A camera gimbal's roll motor is open at its rim and needs a housing against rain and fingers. The same piece must end the roll travel. Datum: the motor's mounting face on a 2 mm aluminium hanger; x across from the hanger's middle, y up, z toward the camera.

- The motor's axis is at x 4. Its rotor, 29 mm across, turns from z 4.5 to 15.
- A yoke is fixed on the rotor and occupies z 15 to 19.5 beside the axis. It is 28 mm high there, and reaches far out toward +x but only 11 mm toward -x. From 9 mm beyond the axis on the +x side, its back curves away toward the camera with a radius of 16.5 mm.
- It must turn freely by 35° each way and be stopped before 40°. The motor can push with 0.03 N·m.
- M2 screws come through the hanger at x ±21.5, y 13.6, from behind.
- 150 a year, used outdoors.

Housing and end stops in one piece suit laser-sintered PA12: there is a deep hollow, bosses and two projecting fingers, and no tool to pay for.

The box measures 52 x 37 mm, with walls of 1.6 mm, and ends at z 13. That is 2 mm short of the yoke. The rotor turns in a bore of 30.2 mm, with a gap of 0.6 mm all round, narrow enough to keep most rain out without rubbing. Two bosses hold M2 inserts for the screws from behind.

Above and below the axis a finger 6 mm wide reaches forward to z 18, which is 2 mm past the yoke's curved back where the two meet. Its inner face is 20 mm from the axis. The yoke's nearest corners turn at 17.8 mm and pass; its long edge meets a finger at about 37.5°. Contact is some 20.2 mm from the axis, and the force, square to the yoke's edge, has a lever of 14.6 mm, so the motor presses with only 2 N. Each finger grows out of the wall by a slope, which gives it a broad root.

The model, in CadQuery:

```python
"""Roll shroud."""

import cadquery as cq

WALL = 1.6
BOSS_D = 6
INSERT_D = 3
INSERT_L = 4
ROLL_X = 4
GM_L = 15
GM_CUP_D = 29
ROLL_SHROUD = (52, 37, 8, 13)
ROLL_SCREW = (21.5, 13.6)


def pairs(*points):
    return [(s * x, y) for x, y in points for s in (1, -1)]


width, height, radius, depth = ROLL_SHROUD

cavity = (
    cq.Workplane("XY")
    .rect(width - 2 * WALL, height - 2 * WALL)
    .extrude(depth - WALL)
    .edges("|Z")
    .fillet(radius - WALL)
)
cup = cq.Workplane("XY").center(ROLL_X, 0).circle((GM_CUP_D + 1.2) / 2).extrude(depth)
bosses = cq.Workplane("XY").pushPoints(pairs(ROLL_SCREW)).circle(BOSS_D / 2).extrude(depth - 1)
inserts = cq.Workplane("XY").pushPoints(pairs(ROLL_SCREW)).circle(INSERT_D / 2).extrude(INSERT_L + 2)

part = (
    cq.Workplane("XY")
    .rect(width, height)
    .extrude(depth)
    .edges("|Z")
    .fillet(radius)
    .faces(">Z")
    .edges()
    .fillet(1.5)
    .cut(cavity)
    .cut(cup)
    .union(bosses)
    .cut(inserts)
)

for s in (1, -1):  # end stops of the yoke
    stop = (
        cq.Workplane("YZ", origin=(ROLL_X, 0, 0))
        .polyline([
            (s * 17.5, 4),
            (s * 23, 10),
            (s * 23, GM_L + 3),
            (s * 20, GM_L + 3),
            (s * 20, depth - 1),
            (s * 17.5, depth - 1),
        ])
        .close()
        .extrude(3, both=True)
    )
    part = part.union(stop)

result = part
```
